- Seals a power connector's base to the flat top of a motor housing. Datum: the base's rearmost edge and centre line.
- Base underside: from 1 to 73.3, and 66.1 wide at its narrowest. Metal feet, 9 across, at 11 and 63, 22 either side, hold it 0.8 off the housing; M5 screws pass through them. A land 3 wide round the edge does the pressing.
- Housing: a window from 24.5 to 58.5, 34 wide. Also a 7 x 10 plug at 14.5, 7 to one side, and an earth lug 9.5 wide, 6.5 to the other.
- Five leads, with crimped contacts up to 7 thick, come up and must not rub on the window's edge.
- Coolant outside, up to 140 °C.
- 3,000 a year.

Heat and coolant point to fluoro rubber. Both faces are flat, so the seal is cut from 1 mm sheet on a steel rule. The feet leave 0.8, which is a squeeze of 20% whatever the screw torque.

The outline is 72 by 66, just inside the base's edge. Four holes of 9.5 clear the feet. They lie inside the pressed land, so the seal runs round the outside of every screw and the threads need no sealing of their own.

One opening, 49 by 30 with 8 mm corners, serves plug, earth lug and leads together; separate holes would leave thin strips. It is smaller than the window where they meet, so rubber laps the metal by 2 at the sides and 1 at the front, and keeps the leads off it there. The window's rear edge, at 24.5, stays bare, because the opening runs on past it to the plug and the lug. Rubber across it would lie under the earth lug and spoil its contact. So the seal does not guard the leads there, and their designer is asked for a shrink sleeve on each of the five, 30 long and good for 150 °C, where it passes that edge. It goes on before the contact is crimped.

The model, in CadQuery:

```python
"""Base gasket. It laps the window's side and front edges and keeps the leads off them, but leaves the rear edge bare, where the leads need sleeves; crimped contacts pass through its opening."""

import cadquery as cq

GASKET_T = 1
CONNECTOR_L, CONNECTOR_W, CONNECTOR_R = 77, 68, 3
SETBACK = 3.5
BASE_SCREWS = [(x, y) for x in (11, 63) for y in (-22, 22)]
FOOT_HOLE = 9.5
BASE_GASKET = (1, CONNECTOR_L - SETBACK - 0.5, CONNECTOR_W - 2)
GASKET_OPENING, GASKET_OPENING_R = (8.5, 57.5, 30), 8


def rounded_plate(start, end, width, radius):
    return (
        cq.Workplane("XY")
        .moveTo((start + end) / 2, 0)
        .rect(end - start, width)
        .extrude(GASKET_T)
        .edges("|Z")
        .fillet(radius)
    )


gasket = (
    rounded_plate(*BASE_GASKET, CONNECTOR_R)
    .cut(rounded_plate(*GASKET_OPENING, GASKET_OPENING_R))
    .faces(">Z")
    .workplane(origin=(0, 0, 0))
    .pushPoints(BASE_SCREWS)
    .hole(FOOT_HOLE)
)

result = gasket
```
